- Hangs a small camera-tilt servo under a plate, inside a dry hull.
- Datum: underside of the plate, downward positive.
- Plate: 2 mm laminate with two 3.4 mm holes, 10 mm apart, screwed from above.
- Servo: case 22.8 x 12.2 mm; ears 2.5 mm thick and 32.3 mm long overall, with two holes 27.8 mm apart. Its output axis is level, at 47, and lies between the ear holes, 8.6 mm above the lower one.
- The ears' seating face is upright, parallel to the line of the plate's holes and 2 mm behind it, seen from the output side. The case reaches 16 mm behind that face.
- Servo's lead: three 1 mm wires side by side, from the middle of the case's upper end, 11 mm behind the seating face.
- Load: 0.15 N m at peak from the servo; about 25 g of servo and camera.
- Up to 60 °C, dry.
- One a year.

The loads are small and the shape is awkward, so the bracket is printed in PA12 with its arm lying along the layers, where the material is strongest.

The arm is 4.5 mm thick, 18 mm wide and 59 mm long. A window of 23.3 x 12.7 mm lets the servo's case through with 0.25 mm all round, and leaves 2.65 mm of arm on each side. The ears lie against its rear face, over two 1.7 mm pilot holes for self-tapping screws.

The servo sits where the brief has it, but the arm lies on the front face of its ears, 2.5 mm in front of the brief's seating face. With the arm behind the ears, the servo's 1 mm thick lead would have to pass the window beside the case, where at most 0.5 mm is free, and a notch for it would run into the upper ear's pilot, 1.4 mm away. So the servo goes in from behind, without its horn, and is screwed from there; the lead stays behind the arm, and is held aside while the upper screw is driven.

At the top the arm thickens to the rear, to a pad 11.5 mm deep and 9 mm high. Two 2.3 mm pilots run down through it, 10 mm apart, with at least 3.8 mm of material to its front and back. A 2.9 x 9.5 mm screw through the 2 mm plate bites 7.5 mm there. The lower corners are rounded to 5 mm.

The model, in build123d:

```python
"""Camera bracket.

The origin is where the servo's output axis meets the ears' rear face, which is the brief's seating face; the arm lies on their front face. x points down, with the plate's underside at -47; z points along the axis to the output side.
PAD_TOP and PIVOT_Z are the heights of the plate's underside and of the axis in the hull, upward positive.
"""

from build123d import *

PAD_TOP = -18
PILOT_D = 2.3
PIVOT_Z = -65
MICRO_L = 22.8
MICRO_W = 12.2
MICRO_AX = 6.1
MICRO_EAR_T = 2.5
MICRO_HOLES = (-19.2, 8.6)
BRACKET_T, BRACKET_W, BRACKET_PAD, BRACKET_SCREWS = 4.5, 18, 9, (-5, 5)
BRACKET_SCREW_Z = 2
UP = (Align.CENTER, Align.CENTER, Align.MIN)
ALONG_X = Rot(0, 90, 0)  # lays a piece's z along x
BRACKET_TOP = PIVOT_Z - PAD_TOP
MICRO_MID = MICRO_AX - MICRO_L / 2

with BuildPart() as bracket:
    with Locations((BRACKET_TOP, 0, MICRO_EAR_T)):  # in front of the ears, so that the servo's lead needn't pass the window
        Box(MICRO_HOLES[1] + 3.5 - BRACKET_TOP, BRACKET_W, BRACKET_T, align=(Align.MIN, Align.CENTER, Align.MIN))
    fillet(bracket.edges().filter_by(Axis.Z).group_by(Axis.X)[-1], 5)
    with Locations((BRACKET_TOP, 0, -BRACKET_T)):
        Box(BRACKET_PAD, BRACKET_W, 2 * BRACKET_T + MICRO_EAR_T, align=(Align.MIN, Align.CENTER, Align.MIN))
    with Locations((MICRO_MID, 0, MICRO_EAR_T)):
        Box(MICRO_L + 0.5, MICRO_W + 0.5, 3 * BRACKET_T, mode=Mode.SUBTRACT)
    with Locations(*[(x, 0) for x in MICRO_HOLES]):
        Hole(1.7 / 2)
    with Locations(*[Pos(BRACKET_TOP, y, BRACKET_SCREW_Z) * ALONG_X for y in BRACKET_SCREWS]):
        Cylinder(PILOT_D / 2, BRACKET_PAD, align=UP, mode=Mode.SUBTRACT)

result = bracket.part
```
